Between the sideways motor of a pipettor's tower and the belt it climbs along, one short upright shaft carries two pulleys.

All heights are from the top of the tower's foot plate, which is 12 mm thick.

- Two ball bearings with 5 mm bore sit in the plate. Their inner rings end at +1 and -13 mm.
- The roller above has a 5 mm bore, its belt at +5.5 mm, an M3 set screw at +12 mm and its hub's end at +14.5 mm.
- The driven pulley below has a 5 mm bore, its set screw at -24 mm and its hub's end at -26.5 mm.
- The deck's underside is at +17 mm, the base plate at -28 mm.

The motor gives 150 N mm through a 2:1 belt, so the shaft carries 300 N mm, in both directions. The roller's belt pulls sideways with 47 N plus its set tension. Pulleys must come off again for service. 300 a year.

The shaft is turned from 303 stainless and ground to 4.98 mm, which slides into the 5 mm bores. Retaining compound fills the 0.02 mm left in the bearings' inner rings.

It is 41 mm long, from one hub's end to the other. That leaves 2.5 mm below the deck and 1.5 mm above the base plate. The diameter is plain throughout: the pulleys rest against the inner rings from both sides, so no shoulder is needed, and the shaft goes in from above through both bearings. The upper end is chamfered.

Each end has a flat, 6 mm long and about 0.5 mm deep, under the set screw. The screw bears on it against turning, and the burr it raises stays below the round, so the pulley still draws off.

The belt acts about 7 mm from the upper bearing's middle: 47 x 7 / 12.1 = 27 MPa in bending. Torque adds 300 / 24.2 = 12 MPa in shear. That leaves plenty in hand for the belt's set tension.

CAD program (build123d, mm):

```python
"""Jack shaft. z = 0 is its lower end, 26.5 mm below the top of the foot plate."""

from build123d import *

CUT = Mode.SUBTRACT


def block(x0, x1, y0, y1, z0, z1, mode=Mode.ADD):
    with Locations(((x0 + x1) / 2, (y0 + y1) / 2, (z0 + z1) / 2)):
        Box(abs(x1 - x0), abs(y1 - y0), abs(z1 - z0), mode=mode)


def outline(points, plane=Plane.XY):
    """A polygon; a third number rounds that corner."""
    with BuildSketch(plane) as s:
        with BuildLine():
            Polyline([p[:2] for p in points], close=True)
        make_face()
        for x, y, r in (p for p in points if len(p) == 3):
            fillet(s.vertices().sort_by_distance((x, y, 0))[0], r)
    return s.sketch


def turned(profile):
    with BuildPart() as p:
        revolve(outline(profile, Plane.XZ), Axis.Z)
    return p.part


JACK_SHAFT, JACK_FLAT = [(0, 0), (2.49, 0), (2.49, 40.6), (2.1, 41), (0, 41)], 6

with BuildPart() as p:
    add(turned(JACK_SHAFT))
    for z in (0, 41 - JACK_FLAT):
        block(2, 3, -3, 3, z, z + JACK_FLAT, CUT)

result = p.part
```
